- This part sits inside a steel channel and takes two M6 screws, which clamp the channel's top wall to a plastic pad on a crate dolly.
- Datum: centre of the face that presses up against the channel wall; x runs along the channel.
- Screws: at x = ±14 mm, reaching 14.5 mm below the datum when tight, 700 N each.
- Channel: 34 mm wide inside. The wall it presses on is flat for about 16 mm across and has a 6.6 mm slot along x.
- Below, two lips 11.5 mm under the datum leave a 24 mm gap. The channel's end can come as near as x = 27 mm, and the part should not stick out of it.
- With the screws backed off, it must not turn or fall through the gap. Before they are started, the fitter must be able to push it into line with a thin pin.
- Indoor air, sometimes damp.
- 160,000 a year.

With 160,000 needed, this should come threaded from one die. I stamp it from 2.5 mm galvanised DX51D strip. Its zinc protects the faces from damp; the threads and cut edges stay bare.

Plain 2.5 mm strip would give M6 only two and a half turns. The die therefore draws a collar 2.3 mm down round each hole before tapping, for 4.8 mm of thread. The collars point away from the channel wall, so the clamping face stays flat and bridges the slot.

At 33 mm wide, the plate has 1 mm of play in the channel. It cannot spin with a screw, and pushed fully to one side it still overlaps the far lip by 4 mm. At 48 mm long, it stops 3 mm short of the nearest channel end.

A 4 mm hole in the middle serves the die as a pilot and later takes the fitter's pin. The corners are rounded to 3 mm, and tumbling removes the burrs so that the plate slides in freely.

The model, in FreeCAD:

```python
"""Nut plate. The face that bears on the rail is at z = 0."""

import FreeCAD as App
import Part
from FreeCAD import Vector

THREAD = 6
SCREW_PITCH = 28
NUT_PLATE_L, NUT_PLATE_W, NUT_PLATE_T, NUT_PLATE_R = 48, 33, 2.5, 3
COLLAR_H, PILOT_D = 2.3, 4  # two drawn collars, tapped M6, and the die's pilot hole, by which a pin slides it into line

DOWN = Vector(0, 0, -1)
screws = [Vector(x, 0, 0) for x in (-SCREW_PITCH / 2, SCREW_PITCH / 2)]

plate = Part.makeBox(
    NUT_PLATE_L, NUT_PLATE_W, NUT_PLATE_T, Vector(-NUT_PLATE_L / 2, -NUT_PLATE_W / 2, -NUT_PLATE_T)
)
corners = [e for e in plate.Edges if e.BoundBox.ZLength > NUT_PLATE_T / 2]
plate = plate.makeFillet(NUT_PLATE_R, corners)
pilot = Part.makeCylinder(PILOT_D / 2, NUT_PLATE_T, Vector(0, 0, 0), DOWN)

collars = [
    Part.makeCylinder((THREAD + NUT_PLATE_T) / 2, NUT_PLATE_T + COLLAR_H, p, DOWN) for p in screws
]
holes = [Part.makeCylinder(THREAD / 2, NUT_PLATE_T + COLLAR_H, p, DOWN) for p in screws]

result = plate.multiFuse(collars).removeSplitter().cut([pilot] + holes)
Part.show(result)
```
